A sheet-metal battery box runs on two swivel castors set into its front corners. This part roofs the left recess and closes it against dirt. Datum: the castor's swivel axis, with z = 0 at the top of its mounting plate. Left and right are as seen from in front of the box.
- Castor plate 50 × 50 mm, four M6 holes on 36 × 36 mm, load up to 400 N.
- The wheel sweeps a radius of 34 mm at the level of the box floor.
- Box floor: underside at z = −24, ending 40 mm behind the axis.
- Front panel: inner face 40 mm ahead, lower edge at z = 29.
- Side wall: inner face 24 mm to the left. Over the castor it is cut away up to z = 0, and from 26 mm ahead its edge rises to z = 30 at the front panel, so plate and wheel pass under it. An inner cheek closes the recess 35 mm to the right.
- Electrics hang above, from z = 8 up; screw heads must stay below them.
- Damp, dirty floors. One per box, 300 a year.

One strip can close the back, the top and the front of the recess, so I fold it from a single laser-cut blank with two bends. It is 2 mm stainless 304, which welds into a stainless box and stands the damp.

The strip is 59 mm wide and fills the space between cheek and side wall. Its back leg drops 24 mm to the box floor, 38 mm behind the axis, which leaves 4 mm to the swinging wheel. The flat roof lies on the castor plate and has four 6.6 mm holes. The front two end 2 mm from the bend, where folding would pull them out of shape, so they are left out of the blank and drilled afterwards.

From 26 mm ahead of the axis the front leg slopes up to the panel's inner face and ends at z = 30, just above the panel's lower edge. The joint can then be closed along that edge.

Two millimetres of sheet and a 3.3 mm button head reach z = 5.3, below the electrics.

The part in CadQuery (millimetres):

```python
"""Left well.

Origin on the floor, midway across the box and 508 behind the castor's axis, which stands at x = -280, y = -508.
The top of the castor's plate is at z = 68. The front is -y, left is -x.
"""

import math

import cadquery as cq

CLEAR = {3: 3.4, 4: 4.5, 5: 5.5, 6: 6.6, 8: 9, 10: 11}  # ISO 273 medium
SHEET = 2
TRAY_W = 612
TRAY_FRONT = -550
TRAY_Z = 44
CORNER_Z = 97
WELL_X, WELL_BACK, WELL_Z, WELL_BREAK = 243, -470, 68, -534
CASTOR_X = 280
CASTOR_Y = -508
CASTOR_HOLES = 36

WING_IN = TRAY_FRONT + SHEET
WELL_LINE = [(WELL_BACK, TRAY_Z), (WELL_BACK, WELL_Z), (WELL_BREAK, WELL_Z), (WING_IN, CORNER_Z + 1)]
s = -1

# The other face of the sheet, from the sloping front to the back
slope = math.atan2(CORNER_Z + 1 - WELL_Z, WELL_BREAK - WING_IN)
top = WELL_Z + SHEET
front_bend = WELL_BREAK + SHEET * math.tan(slope / 2)
back = WELL_BACK + SHEET
OTHER_LINE = [
    (WING_IN + SHEET * math.sin(slope), CORNER_Z + 1 + SHEET * math.cos(slope)),
    (front_bend, top),
    (back, top),
    (back, TRAY_Z),
]

length = TRAY_W / 2 - WELL_X - 2 * SHEET
middle = s * (WELL_X + SHEET + length / 2)


def bend_edge(y, z):
    """Selects the edge along x that runs through y, z."""
    return cq.selectors.NearestToPointSelector((middle, y, z))


well = (
    cq.Workplane("YZ", origin=(s * (WELL_X + SHEET), 0, 0))
    .polyline(WELL_LINE + OTHER_LINE)
    .close()
    .extrude(s * length)
    # each bend has the inner radius SHEET
    .edges(bend_edge(WELL_BREAK, WELL_Z) + bend_edge(back, top))
    .fillet(2 * SHEET)
    .edges(bend_edge(front_bend, top) + bend_edge(WELL_BACK, WELL_Z))
    .fillet(SHEET)
    .copyWorkplane(cq.Workplane("XY", origin=(s * CASTOR_X, CASTOR_Y, top)))
    .rarray(CASTOR_HOLES, CASTOR_HOLES, 2, 2)
    .hole(CLEAR[6], SHEET)
)

result = well
```
